The main shaft of a 10,000 rpm milling spindle; four a year. It takes 260 Nm at the peak, and 8 kN sideways at a cutter tip 180 mm ahead of its front face, the datum.

In front it has an HSK-A100 socket, 76 mm across at the face, whose two drive keys enter holder slots with floors at 35 and 40 mm depth. Outside, from the front: a shrunk flinger of 128 mm bore; bearing sets of 110 mm bore at 30–86 and 126–182 mm; an M105 × 2 nut, 24 mm wide, behind them; a 90 mm bore motor rotor at 270–490 mm; a 70 mm bore bearing at 580–600 mm; the speed sensor's pole ring, pressed on the same diameter, at 600–614 mm.

Inside, a drawbar passes through. Disc springs, 50 mm across, lie at 231–601 mm and push forward with up to 19.3 kN. A 35 mm clamping cone slides at 75–110 mm, and gripper feet 60 mm across sit at 65–73 mm.

Everything but the flinger goes on from the rear, so the outside steps down from 128 mm at the nose to 70 mm at the last bearing, over 615 mm.

Bending decides the front. At the middle of the first bearing set 8 kN × 238 mm acts on a ring of 110 mm outside and at most 73 mm inside: 18 MPa. Torque adds little.

The bore narrows to 35 mm to guide the cone, and to 25 mm for the drawbar. The springs push on the shoulder that this leaves at 231 mm. Behind it a 50.6 mm bore houses them and guides the drawbar's collar, with a 9.7 mm wall left at the rear bearing. A 62 mm groove holds the gripper's feet.

The drive keys are solid with the shaft, shaped at 19.9 mm width. They end at 36 and 41 mm, 1 mm short of the slots' floors.

The socket must resist wear from tool changes, so the steel is 16MnCr5, case-hardened at the nose. The bar is bored while still plain, then turned; seats and socket are ground, and the springs' bore honed.

CAD program (build123d, mm):

```python
"""Spindle shaft. z runs rearward, and the front face, the datum, lies at z = -420."""

from typing import NamedTuple
from build123d import *

UP, DOWN, RIGHT, LEFT, BACK, FRONT = (Vector(v) for v in ((0, 0, 1), (0, 0, -1), (1, 0, 0), (-1, 0, 0), (0, 1, 0), (0, -1, 0)))
HERE = Location()
SIDES = (-1, 1)
CUT = Mode.SUBTRACT
TIGHT = 0.02
SHRUNK = 0.08


def up(z):
    return Pos(0, 0, z)


def steps(start, *lands):
    """The outline of a turned face from its lands: (diameter, end) or, for a cone, (diameter, end, last diameter)."""
    points = []
    for d, end, *last in lands:
        points += [p for p in ((d / 2, start), ((last or [d])[0] / 2, end)) if p not in points]
        start = end
    return points


class Turned(NamedTuple):
    outside: list
    inside: list = []
    edge: float = 1  # chamfer on every outside corner
    drilled: float = 0  # a hole that is left as drilled


NOSE_Z = -420
HSK = (76, 50, 71)  # HSK-A100, ISO 12164, 1:10 and 75 at 10 from the face: across at the face, long, across at its end
HSK_SLOT, HSK_SLOT_FLOORS = 20, {1: 35, -1: 40}  # the shank's deep and shallow slot
DRIVE_KEY, DRIVE_KEY_TOPS = HSK_SLOT - 0.1, {s: NOSE_Z + floor + 1 for s, floor in HSK_SLOT_FLOORS.items()}  # the keys are solid with the shaft
SOCKET_RELIEF = HSK[0] - (DRIVE_KEY_TOPS[1] - NOSE_Z) / 10
CHIP_ROOM, GRIPPER_GROOVE, CONE_GUIDE, SPRING_BORE = (73, (-368, -363)), (62, (-355, -345)), 35, 50.6
DISC_SPRINGS_Z = -189
SPINDLE_SHAFT = Turned(steps(NOSE_Z, (128 + SHRUNK, -390), (110 + TIGHT, -240), (105, -212), (100, -150), (90 + SHRUNK, 70), (82, 160), (70 + TIGHT, 195)),
                       steps(NOSE_Z, (HSK[0], DRIVE_KEY_TOPS[1], SOCKET_RELIEF), (54, -345), (CONE_GUIDE, -310), (25, DISC_SPRINGS_Z), (SPRING_BORE, 195)), 0.5, 25)
SPINDLE_THREAD = (105, 2, -235, -212)
SPINDLE_RELIEF = (102, (-240, -235))


def polygon(points, plane=Plane.XY):
    with BuildSketch(plane) as outline:
        with BuildLine():
            Polyline(*points, close=True)
        make_face()
    return outline.sketch


def spin(outside, inside=(), at=HERE, mode=Mode.ADD):
    """Revolves (radius, z) outlines about the z axis of a frame."""
    inside = inside or [(0, outside[0][1]), (0, outside[-1][1])]
    revolve(at * polygon([*outside, *inside[::-1]], Plane.XZ), Axis(at), mode=mode)


def section_of(shape):
    """The closed outline of a turned piece, with its square outside corners chamfered."""
    inside = shape.inside or [(0, shape.outside[0][1]), (0, shape.outside[-1][1])]
    corners, points = [Vector(p) for p in shape.outside + inside[::-1]], []
    for before, corner, after in zip(corners[-1:] + corners, corners, corners[1:] + corners):
        came, goes = (corner - before).normalized(), (after - corner).normalized()
        room = min((corner - before).length, (after - corner).length) > 1.5 * shape.edge
        square = room and came.cross(goes).Z > 0.999 and corner.X > shape.drilled / 2
        points += [corner - came * shape.edge, corner + goes * shape.edge] if square else [corner]
    return [(p.X, p.Y) for p in points]


def turn(shape):
    revolve(polygon(section_of(shape), Plane.XZ), Axis.Z)


def groove(inner, outer, z):
    spin(steps(z[0], (outer, z[1])), steps(z[0], (inner, z[1])), mode=CUT)


def socket_section(sides):
    """The floor of the tool socket, with the drive keys on these sides left standing."""
    with BuildSketch(mode=Mode.PRIVATE) as section:
        Circle(SOCKET_RELIEF / 2)
        with Locations(*((s * SOCKET_RELIEF / 2, 0) for s in sides)):
            Rectangle(SOCKET_RELIEF / 3, DRIVE_KEY, mode=CUT)
    return section.sketch


SOCKET_CUTS = [(SIDES, CHIP_ROOM[1][0]), ((1,), DRIVE_KEY_TOPS[-1])]

with BuildPart() as shaft:
    turn(SPINDLE_SHAFT)
    groove(SPINDLE_RELIEF[0], SPINDLE_THREAD[0] + 1, SPINDLE_RELIEF[1])
    for d, z in (CHIP_ROOM, GRIPPER_GROOVE):
        groove(CONE_GUIDE, d, z)
    for sides, end in SOCKET_CUTS:
        extrude(up(DRIVE_KEY_TOPS[1]) * socket_section(sides), end - DRIVE_KEY_TOPS[1], UP, mode=CUT)

result = shaft.part
```
